- Spans the gap between two large floats at the stern of an underwater vehicle and adds at least 90 kg of net lift at 1,000 m.
- Datum: centre of the gap, z = 0 on the floats' ledges.
- Ledges: y = ±280 to ±380, from x = −457 to +457. Walls rise at y = ±380 to the floats' tops at z = 240.
- Threads in the ledges: M16 at x = ±260, y = ±310.
- A smaller float, 700 × 550 × 135, hangs beneath. Its M16 threads are at x = −260, y = ±130, and it pushes up with about 320 N.
- All rods are M16 and end at z = 213. They must not stand out of the top.
- Salt water and sun. Six a year.

This is a plain slab of syntactic foam, 939 × 754 × 240 mm, sawn to size with its edges routed to 20 mm and then sprayed. Its 166 litres at 400 kg/m³ lift 166 × 0.625 = 104 kg.

The width leaves 3 mm on each side between the walls, enough for the coating and for lowering it in. Inside its rounded edge it bears on 77 mm of each ledge. The height brings its top level with its neighbours. It stands 12 mm past the ledges at each end.

Six rods pass through 32 mm holes with wells of 90 mm diameter and 60 mm depth, so nuts and washers lie below the surface and 180 mm of foam stays clamped under them. The outer wells end 22 mm from the block's sides. With the threads in the middle of the ledges, at y = 330, only 2 mm would be left.

Four rods hold the slab down. The other two draw the smaller float up against it.

The model, in build123d:

```python
"""Bridge block."""

from build123d import *

WIDTH = 1600
FOAM_W = 520
TUNNEL = WIDTH - 2 * FOAM_W
AFT_L = 915
BRIDGE_H, BRIDGE_LEDGE, BRIDGE_PROUD, BRIDGE_R = 240, 100, 12, 20
ROD_HOLE = 32
ROD_DX = 260
WELL_D = 90
WELL_H = 60
CENTRE_ROD_Y = 130
BRIDGE_ROD_Y = 310
ON = (Align.CENTER, Align.CENTER, Align.MIN)
SIDES = (-1, 1)


def rod_wells(places):
    with Locations(*places):
        CounterBoreHole(ROD_HOLE / 2, WELL_D / 2, WELL_H)


with BuildPart() as block:
    Box(AFT_L + 2 * BRIDGE_PROUD, TUNNEL + 2 * BRIDGE_LEDGE - 6, BRIDGE_H, align=ON)
    fillet(block.edges(), BRIDGE_R)
    rod_wells([(s * ROD_DX, t * BRIDGE_ROD_Y, BRIDGE_H) for s in SIDES for t in SIDES] + [(-ROD_DX, t * CENTRE_ROD_Y, BRIDGE_H) for t in SIDES])

result = block.part
```
